- Carries a robot's eye. It tilts on one servo and holds the output of a second, about which the eye pans.
- Datum: the tilt axis, at the inner face of the tilt horn. Distances run outward along that axis, and upward.
- Tilt horn: 21 mm disc, with M2 screws 7.5 mm to front and rear. Its servo lies outward of it.
- Pan horn: the same disc, lying level, its underside 28 mm outward and 31 mm up. Its screws are 7.5 mm either side of its centre, on a front-to-rear line.
- Each horn has a central M3 shaft screw that a driver must reach from the bracket's side.
- A cable conduit passes 5 mm inward of the datum.
- The tilt servo's mount fills a radius of 17 mm round the axis. The bracket tilts 30° each way.
- Load: a 70 g eye; 0.54 N m if its pan is blocked.
- Two a year.

The two horns stand at right angles, so the bracket is an L: a cheek on the tilt horn and a block under the pan horn. One piece of acetal keeps the axes square, and its weight hardly matters to the tilt servo.

The conduit allows 5 mm, so the cheek is 4 mm thick. A blocked pan servo twists it hardest: 3 × 540 / (21 × 4²) gives about 5 MPa, which is low for acetal. Both arms are 21 mm wide, like the horns, so each disc is backed over its full width.

The block lies from 23 to 31 mm above the tilt axis. Its underside passes the servo's mount with 6 mm to spare at every tilt, and its 8 mm gives the M2 screws plenty of thread. A 6 mm hole behind each horn lets a driver through to the shaft screw. On the robot the conduit stands right in front of the tilt screw's hole, so the bracket, the tilt servo and its mount first come off together. To reach the pan screw, the bracket then comes off the tilt servo below it.

The model, in FreeCAD:

```python
"""Neck bracket. A cheek on the tilt horn and a block under the pan horn; z runs outward along the tilt axis, y up."""

import FreeCAD as App
import Part
from FreeCAD import Vector

HORN_D = 21
HORN_SCREW_R = 7.5
HORN_ACCESS_D = 6
TILT_X = 11.5
PAN_X = 39.5
CHEEK_T, NECK_BLOCK_Z = 4, (23, 31)


def both(x, *rest):
    return [(x, *rest), (-x, *rest)]


PAN_OFFSET = PAN_X - TILT_X
BLOCK_T = NECK_BLOCK_Z[1] - NECK_BLOCK_Z[0]
# at, along, d, depth
NECK_BORES = [((0, 0, 0), (0, 0, -1), HORN_ACCESS_D, CHEEK_T),
              *[(at, (0, 0, -1), 2, CHEEK_T) for at in both(HORN_SCREW_R, 0, 0)],
              ((0, NECK_BLOCK_Z[1], PAN_OFFSET), (0, -1, 0), HORN_ACCESS_D, BLOCK_T),
              *[(at, (0, -1, 0), 2, BLOCK_T) for at in both(HORN_SCREW_R, NECK_BLOCK_Z[1], PAN_OFFSET)]]

r = HORN_D / 2
arc = Part.Arc(Vector(-r, 0, 0), Vector(0, -r, 0), Vector(r, 0, 0)).toShape()
sides = Part.makePolygon([Vector(r, 0, 0), Vector(r, NECK_BLOCK_Z[1], 0),
                          Vector(-r, NECK_BLOCK_Z[1], 0), Vector(-r, 0, 0)])
cheek = Part.Face(Part.Wire([arc, *sides.Edges])).extrude(Vector(0, 0, -CHEEK_T))
block = Part.makeBox(HORN_D, BLOCK_T, PAN_OFFSET + HORN_D / 2, Vector(-r, NECK_BLOCK_Z[0], 0))
part = cheek.fuse(block).removeSplitter()

for at, along, d, depth in NECK_BORES:
    part = part.cut(Part.makeCylinder(d / 2, depth, Vector(*at), Vector(*along)))

result = part
Part.show(result)
```
